A flat plastic holder steadies the top of a server's management card. Once its two screws are loose, a technician lifts it out with a fingertip. Give it something to lift by, easy to spot.

Datum: the card's middle; x and y in the holder's plane, z from the server's floor, in mm.
- Holder: PC-ABS, z 37.3 to 38.9. Its edge is at y 3, and a 3 mm hole at (-5, -3.5) is free for you.
- Beyond that edge, memory modules 1.4 mm thick stand at y 9.4 and y 18.8, with their tops at z 38.75.
- The cover's inner face is at z 41.15.

The pull is 5 N at most. The grip must stay on the holder for good. 40,000 a year.

Only 2.25 mm is free above the holder, and the memory modules rise almost to its top face. So the tab is a flat tongue that lies on the holder and passes over the first module with 0.15 mm to spare.

It is 10 mm wide and 1.3 mm thick, which leaves 0.95 mm under the cover. From y -7 it runs to y 18, so 15 mm stands out past the holder's edge. The modules' boards are only 8 mm apart, too close for a finger to reach under the tongue, but a fingernail catches its long side between them. Blue marks it as a touch point.

A 2.8 mm peg fills the depth of the holder's hole and locates the tab. Both pieces are PC-ABS, so they can be welded with ultrasound and need no screw or glue. But the weld needs a ridge to melt: a flat face would not bond surely, and the peg is 0.2 mm loose in its hole. So a ring-shaped ridge stands under the tab, round the peg: 5 mm across at its crest, 0.4 mm high and 0.8 mm wide at its foot. It is drawn sunk into the holder, since it melts as the tab is pressed down flat.

A pull of 5 N at the tip bends the tongue most at the peg: 5 x 21.5 / (10 x 1.3² / 6) = 38 MPa, which the resin bears for a short lift.

The part in CadQuery (millimetres):

```python
"""Pull tab."""

import cadquery as cq

HOLDER_Z = (37.3, 38.9)

result = (
    cq.Workplane("XY", origin=(-5, 5.5, HOLDER_Z[1]))
    .box(10, 25, 1.3, centered=(True, True, False))
    .edges("|Z")
    .fillet(2)
)
result = result.union(
    cq.Workplane("XY", origin=(-5, -3.5, HOLDER_Z[0]))
    .circle(2.8 / 2)
    .extrude(HOLDER_Z[1] - HOLDER_Z[0])
)
# Ridge round the peg, which melts into the holder in the weld
result = result.union(
    cq.Workplane("XZ", origin=(-5, -3.5, HOLDER_Z[1]))
    .polyline([(2.1, 0), (2.9, 0), (2.5, -0.4)])
    .close()
    .revolve(360, (0, 0, 0), (0, 1, 0))
)
```
